Please design the support for a wave generator's bearing in a robot wrist. The generator pushes along its axis by up to 100 N, in either direction, and the support must take both.

All heights are from the floor of its seat in the aluminium head. The seat is 70 mm across, and its floor has a 50 mm hole in the middle. The gearbox is fitted afterwards: its rear face comes to 4 mm, its flexible cup is open 52 mm across inside that, and the generator starts at 7.5 mm, with a hub 17.5 mm across that reaches back to the bearing. The gearbox must seat on the head and not on your part.

The bearing, 15 x 24 x 5 mm, lies from 0 to 5. On the shaft hub below it is a retaining ring 18 mm across. It runs in oil at about 5,200 rpm. 800 a year.

The space is flat, so the part is a disc with a raised hub, turned from 6061-T6 in line with its bearing seat. The rim is 69.98 mm across and 3.5 mm thick, which leaves 0.5 mm under the gearbox.

The hub is 40 mm across. It dips 1 mm through the hole in the floor and rises to 6.8 mm inside the cup, 0.7 mm short of the generator. Its 24.02 mm bore takes the bearing.

Thrust one way goes into a lip of 21 mm bore under the outer ring; it is 1 mm thick, and 100 N shears it with little over 1 MPa. A retaining ring above the bearing takes the other way, and its 21 mm opening clears the generator's hub. The lip's bore also clears the 18 mm ring on the shaft hub.

Four M3 button screws on a 60 mm circle hold the plate while the gearbox is still off. Their heads sit in 1.7 mm recesses, so they too stay under the gearbox.

The part in build123d (millimetres):

```python
"""Bearing plate. It is screwed into the head, and its bearing takes the wave generator's thrust both ways.
Heights here count from the middle of the wrist: the floor of the seat is at z = 19, and the gearbox lies above it."""

import math
from typing import NamedTuple
from build123d import *

FOREARM_L = 620
LEAD_IN = 0.5
SLIP = 0.02
SEAL_LEAD = 20
PITCH = {3: 0.5, 4: 0.7, 5: 0.8, 6: 1, 8: 1.25, 10: 1.5, 12: 1.75, 16: 2}
CLEAR = {3: 3.4, 4: 4.5, 5: 5.5, 6: 6.6, 8: 9, 10: 11, 16: 17.5}
SINK = {3: 6.5, 4: 8, 5: 10, 6: 11, 8: 15, 10: 18}
POINT = 140
MOUTH = 4.5


class Reducer(NamedTuple):
    """A gear unit, from its output face back: proud, then the flange of its case, then its pilot."""
    across: float
    proud: float
    flange: float
    pilot: float
    back: float
    circle: float
    count: int
    screw: int
    neck: float
    output: float
    taps: tuple  # (radius, angles) of each ring of tapped holes in the output
    tap: int
    bore: float
    ratio: int


A5_GEAR = Reducer(98, 15, 10, 70, 4, 88, 12, 4, 78, 70, ((24, tuple(a + 90 * k for k in range(4) for a in (32, 58))),), 5, 20, 80)
A5_Y = 52
A5_CASE_Y = A5_Y - A5_GEAR.proud - A5_GEAR.flange
PLATE_CIRCLE = 60
CARRIER_GAP = 0.5
BEARINGS = {"698": (8, 19, 6), "6001": (12, 28, 8), "6201": (12, 32, 10), "6802": (15, 24, 5), "6902": (15, 28, 7), "6804": (20, 32, 7), "6805": (25, 37, 7), "6806": (30, 42, 7), "6807": (35, 47, 7), "6808": (40, 52, 7)}
RINGS = {8: (7.4, 10), 15: (14, 18), 30: (28.8, 33.5), 19: (20, 16), 24: (25, 21), 28: (29.2, 24.5), 42: (43.2, 37.5), 47: (48.4, 42.5)}  # groove and free edge of the retaining ring on a shaft or in a bore
RING_GROOVE = 0.8
RING_LIP = 1
KEYS = {"Key": (3, 1.8, 1.3), "Small key": (2, 1.2, 1)}
INNER_D = 8
A5_PLATE_Y = 19
WAYS = {"+X": (1, 0, 0), "-X": (-1, 0, 0), "+Y": (0, 1, 0), "-Y": (0, -1, 0), "+Z": (0, 0, 1), "-Z": (0, 0, -1)}


def polar(radius, angles, about=(0, 0)):
    return [(about[0] + radius * math.cos(math.radians(a)), about[1] + radius * math.sin(math.radians(a))) for a in angles]


def circle_of(count, across, about=(0, 0)):
    """Evenly spaced places that straddle the axes."""
    return polar(across / 2, [(k + 0.5) * 360 / count for k in range(count)], about)


def on(way, level, spots=((0, 0),)):
    """Planes that look along way at that level; a spot gives the two other coordinates in the order x, y, z."""
    k = "XYZ".index(way[1])
    return [Plane((*spot[:k], level, *spot[k:]), x_dir=(0, 1, 0) if k == 0 else (1, 0, 0), z_dir=WAYS[way]) for spot in spots]


def tan(degrees):
    return math.tan(math.radians(degrees))


class Cut(NamedTuple):
    """Round features of one size. Their planes look out of the metal; over is the metal above them that goes too, core the hole that is there already.
    kind: "face" or "pocket" (milled), "seat" (H7, with a lead-in), "sink" (flat-bottomed), "countersink" (90 degrees), "notch" (a countersink drawn along the plane's x, so far as depth),
    "drill", "ream" or "tap" (depth is the thread's)."""
    name: str
    kind: str
    at: list
    d: float
    depth: float = 0
    over: float = 0
    core: float = 0
    point: float = POINT
    lead: tuple = (LEAD_IN, LEAD_IN)

    @property
    def drilled(self):
        """Diameter and full depth of the drill."""
        if self.kind == "tap":
            return round(self.d - PITCH[self.d] + 0.01, 1), self.depth + 3 * PITCH[self.d]
        return (round(self.d - (0.2 if self.d < 13 else 0.5), 1), self.depth + (2 if self.point == POINT else 0.5)) if self.kind == "ream" else (self.d, self.depth)

    def shape(self):
        r, top = self.d / 2, self.over + 0.01
        if self.kind == "notch":
            vee = Face(Wire.make_polygon([(-self.depth / 2, y, z) for y, z in ((0, -r), (r + top, top), (-r - top, top))]))
            return Solid.extrude(vee, (self.depth, 0, 0)).fuse(*(Pos(s * self.depth / 2, 0, -r) * Solid.make_cone(0, r + top, r + top) for s in (-1, 1)))
        mouth = [(r + MOUTH, top), (r + MOUTH, 0)] if self.over else [(r + self.lead[0], top)]
        wall = [*mouth, (r + self.lead[0], 0), (r, -self.lead[1])] if self.kind == "seat" else [(r, top)]
        wall.append((r, -self.depth))
        if self.kind == "countersink":
            wall.append((0, -r))
        elif self.kind in ("drill", "tap", "ream"):
            d, deep = self.drilled
            wall += [(d / 2, -self.depth), (d / 2, -deep)] * (self.kind != "drill") + [(0, -deep - d / 2 / tan(self.point / 2))]
        else:
            wall.append((0, -self.depth))
        return Solid.revolve(Face(Wire.make_polygon([(x, 0, z) for x, z in [(0, top), *wall]])), 360, Axis.Z)


def machine(cuts):
    """Takes the features out of the part that is being built."""
    for cut in cuts:
        tool = cut.shape()
        add([plane * tool for plane in cut.at], mode=Mode.SUBTRACT)


def turned(profile, plane=Plane.XY, mode=Mode.ADD):
    """Revolves a closed profile of (radius, height) about the plane's z."""
    revolve(Face(Wire.make_polygon([plane.from_local_coords((r, 0, z)) for r, z in profile])), Axis(plane.origin, plane.z_dir), mode=mode)


def stepped(*steps):
    """The profile of a solid of (diameter, from, to) steps."""
    return [(0, steps[0][1]), *((d / 2, z) for d, a, b in steps for z in (a, b)), (0, steps[-1][2])]


def tube(outer, bore, low, high, edge=0.0):
    """The profile of a ring with chamfered outer edges."""
    r = outer / 2
    return [(bore / 2, low), *([(r - edge, low), (r, low + edge), (r, high - edge), (r - edge, high)] if edge else [(r, low), (r, high)]), (bore / 2, high)]


def bearing_seat(size, grip=0):
    """The bore for a ball bearing. Its outer ring slips in where it stands still under its load; where it turns it is tight, and the bearing has the clearance C4."""
    return BEARINGS[size][1] + (-grip or SLIP)


def ring_groove(d, face, way):
    """The groove of the ring that holds something at that face, and lies toward +1 or -1 of it."""
    return (RINGS[d][0], *sorted((face, face + way * RING_GROOVE)))


PLATE_SEAT_SPOTS = circle_of(4, PLATE_CIRCLE)


def eased(steps, edge, leads, side):
    """(radius, z) along outer steps (side +1) or bores (-1), with both ends chamfered, and a cone on the corner at each (z, across) of the leads."""
    points = stepped(*steps)[1:-1]
    cones = {points[0][1]: (edge, edge), points[-1][1]: (edge, edge), **{z: (across, across / tan(SEAL_LEAD)) for z, across in leads}}
    for z, (across, run) in cones.items():
        k = max((k for k, (_, at) in enumerate(points) if at == z), key=lambda k: side * points[k][0])
        r, onward = points[k][0], k + 1 < len(points) and points[k + 1][1] > z
        points[k:k + 1] = [(r - side * across, z), (r, z + run)] if onward else [(r, z - run), (r - side * across, z)]
    return [p for p, before in zip(points, [None, *points]) if not before or math.dist(p, before) > 1e-6]


class Turned(NamedTuple):
    """A piece about z: (diameter, from, to) of each outer step and each bore, of the grooves outside and the recesses inside, and of the keyseats, which look along +x;
    (z, across) of the cones that lead a seal onto a step or into a bore; the holes that follow; the keyway's width and its reach toward +x; and its splines and flats."""
    outside: tuple
    bores: tuple = ()
    cuts: tuple = ()
    grooves: tuple = ()
    recesses: tuple = ()
    keyseats: tuple = ()
    keyway: tuple = ()
    edge: float = LEAD_IN
    leads: tuple = ()
    mouths: tuple = ()
    drives: tuple = ()

    def outer(self):
        return eased(self.outside, self.edge, self.leads, 1)

    def inner(self):
        return eased(self.bores, min(self.edge, 0.3), self.mouths, -1)


def cut_keyway(width, reach):
    Box(reach, width, FOREARM_L, align=(Align.MIN, Align.CENTER, Align.CENTER), mode=Mode.SUBTRACT)


def turn(piece):
    """Adds a turned piece, with its grooves, keyseats and holes, to the part that is being built."""
    outer = piece.outer()
    turned(outer + (piece.inner()[::-1] if piece.bores else [(0, outer[-1][1]), (0, outer[0][1])]))
    for d, low, high in piece.grooves:
        turned(tube(d + 6, d, low, high), mode=Mode.SUBTRACT)
    for recess in piece.recesses:
        turned(stepped(recess), mode=Mode.SUBTRACT)
    for d, low, high in piece.keyseats:
        width, deep, _ = KEYS[key_for(d)]
        with BuildSketch(on("+X", d / 2 - deep, [(0, (low + high) / 2)])[0]) as seat:
            SlotOverall(high - low, width, 90)
        extrude(seat.sketch, width, mode=Mode.SUBTRACT)
    if piece.keyway:
        cut_keyway(*piece.keyway)
    for drive in piece.drives:
        with BuildSketch(Plane.XY.offset(drive.low)) as form:
            if not drive.hub:
                Circle(max(d for d, _, _ in piece.outside) + 2)
            Polygon(*drive.outline(), align=None, mode=Mode.ADD if drive.hub else Mode.SUBTRACT)
        extrude(form.sketch, drive.high - drive.low, (0, 0, 1), mode=Mode.SUBTRACT)
    machine(piece.cuts)


def key_for(d):
    return "Key" if d > INNER_D else "Small key"


A5_PLATE_RIM, A5_PLATE_TOP, PLATE_SCREW_Y = A5_CASE_Y - A5_GEAR.back - CARRIER_GAP, A5_PLATE_Y + BEARINGS["6802"][2] + RING_GROOVE + RING_LIP, A5_PLATE_Y + 1.8
BEARING_PLATE = Turned(((40, A5_PLATE_Y - 1, A5_PLATE_Y), (A5_GEAR.pilot - SLIP, A5_PLATE_Y, A5_PLATE_RIM), (40, A5_PLATE_RIM, A5_PLATE_TOP)), ((21, A5_PLATE_Y - 1, A5_PLATE_Y), (bearing_seat("6802"), A5_PLATE_Y, A5_PLATE_TOP)), (
    Cut("screw seats", "sink", on("+Z", A5_PLATE_RIM, PLATE_SEAT_SPOTS), SINK[3], A5_PLATE_RIM - PLATE_SCREW_Y),
    Cut("screws", "drill", on("+Z", PLATE_SCREW_Y, PLATE_SEAT_SPOTS), CLEAR[3], PLATE_SCREW_Y - A5_PLATE_Y + 0.5)), recesses=(ring_groove(24, A5_PLATE_Y + BEARINGS["6802"][2], 1),), edge=0.3)
piece = BEARING_PLATE

with BuildPart() as part:
    turn(piece)

result = part.part
```
